At the end of each spray boom on our drone, a tube turns down to the atomiser. You're designing that corner.

Datum is the point where the two axes cross at 90°. The boom comes in level and the drop tube leaves straight down. Both are carbon tubes, 20 mm outside and 18 inside, and both end 13 mm from the datum. The boom's end has a notch in its top, 3.1 mm wide and 6 long; the drop tube's end is plain. Two 2 mm leads are pulled through the corner and mustn't chafe. About 0.2 kg hangs below, and landings reach 2 g. The drop tube must come out plumb without a jig, and neither tube ever needs to come out again. It's wet with spray all day. 400 a year.

With 0.2 kg at 2 g the load is only about 4 N, so shape decides here and not strength. A smooth curved passage can't be drilled, and 400 a year hardly pays for a mould with curved cores. I have it sintered from PA12 powder, which stands the wet.

The body is a 26 mm round that follows a bend of 14 mm radius, with a 14 mm way inside, so the leads slide round a smooth curve. The way ends at each socket's floor, 2 mm inside the tube's bore, and a square edge there would chafe the leads. Both edges are therefore rounded to a radius of 1.5 mm, which still leaves the tube's wall its seat on the floor. Each end has a socket 20.2 mm across and 27 mm deep, with a flared mouth and a 2.9 mm wall. That gives about 1,700 mm² of bond on each tube.

Inside the boom's socket stands a small key, 2.7 mm wide, that enters the notch. It sets the elbow's angle while the adhesive cures, so the drop tube hangs plumb.

CAD program (build123d, mm):

```python
"""Boom elbow. The boom comes from -x, the drop tube leaves toward -z."""

from build123d import *

NOTCH_W, NOTCH_L = 3.1, 6  # the notch in the top of the boom's end
PRINT_PLAY = 0.2
BOOM_D = 20
BOOM_BORE = 18
ELBOW_D, ELBOW_FLOOR, ELBOW_L, ELBOW_WAY_D = 26, 13, 40, 14
WAY_EDGE_R = 1.5  # the leads slide over both ends of the way
DOWN = (Align.CENTER, Align.CENTER, Align.MAX)

bore = (BOOM_D + PRINT_PLAY) / 2
bend = ELBOW_FLOOR + 1
with BuildLine(Plane.XZ) as way:
    FilletPolyline((-ELBOW_L, 0), (0, 0), (0, -ELBOW_L), radius=bend)
with BuildPart() as elbow:
    with BuildSketch(Plane.YZ.offset(-ELBOW_L)):
        Circle(ELBOW_D / 2)
        Circle(ELBOW_WAY_D / 2, mode=Mode.SUBTRACT)
    sweep(path=way.line)
    for out in ((-1, 0, 0), (0, 0, -1)):
        with Locations(Plane(Vector(out) * ELBOW_L, z_dir=out)):
            Cylinder(bore, ELBOW_L - ELBOW_FLOOR, align=DOWN, mode=Mode.SUBTRACT)
            Cone(bore, bore + 0.8, 0.8, align=DOWN, mode=Mode.SUBTRACT)
    floors = [elbow.faces().filter_by(axis).sort_by(axis)[-1] for axis in (Axis.X, Axis.Z)]  # of the two sockets
    fillet([edge for floor in floors for edge in floor.inner_wires()[0].edges()], WAY_EDGE_R)
    with Locations((-ELBOW_FLOOR, 0, BOOM_BORE / 2)):  # key, in the boom's notch
        Box(NOTCH_L - NOTCH_W / 2, NOTCH_W - 2 * PRINT_PLAY, 2, align=(Align.MAX, Align.CENTER, Align.MIN))

result = elbow.part
```
